A rail's rear bracket is joined for good to its extension channel at four points, 19.5 mm apart along the rail and 24.6 mm apart in height. Each sheet is 1.2 mm thick and they lie face to face. The rack post loads the bracket with up to 80 N vertically, 56 mm behind the middle of the four points. On the bracket's side the slide's back passes 1.8 mm from the sheet, so the fastener must stay clear of it. Dry indoor air. With four points a rail and two rails a set, 400,000 are needed a year.

The joint is never undone and there is little room, so a solid rivet does it: cold headed from C10C wire, plated, and upset in place.

The offset load is the larger part. 80 N × 56 mm over four rivets, each 15.7 mm from the middle, gives 71 N apiece; with the direct share of 20 N, the worst rivet carries at most about 91 N. On a 3 mm shank that is 13 MPa, far below what soft steel bears.

The shank grips 2.4 mm, the two sheets. The head is 5 mm across and the upset tail 4.8 mm, each 0.9 mm high, so whichever end faces the slide leaves 0.9 mm clear. The modest upset suits soft wire and a single setting blow.

The part in CadQuery (millimetres):

```python
"""Bracket rivet."""

import cadquery as cq

SHEET = 1.2
RIVET_EDGE = 0.3
BRACKET_RIVET = (3, 5, 0.9, 4.8, 0.9, 2 * SHEET)

d, head, head_height, tail, height, grip = BRACKET_RIVET

# the sheets that it grips lie below z = 0
result = (
    cq.Workplane("XZ")
    .polyline([
        (0, head_height),
        (head / 2 - RIVET_EDGE, head_height),
        (head / 2, head_height - RIVET_EDGE),
        (head / 2, 0),
        (d / 2, 0),
        (d / 2, -grip),
        (tail / 2, -grip),
        (tail / 2, -grip - height),
        (0, -grip - height),
    ])
    .close()
    .revolve(360, (0, 0, 0), (0, 1, 0))
)
```
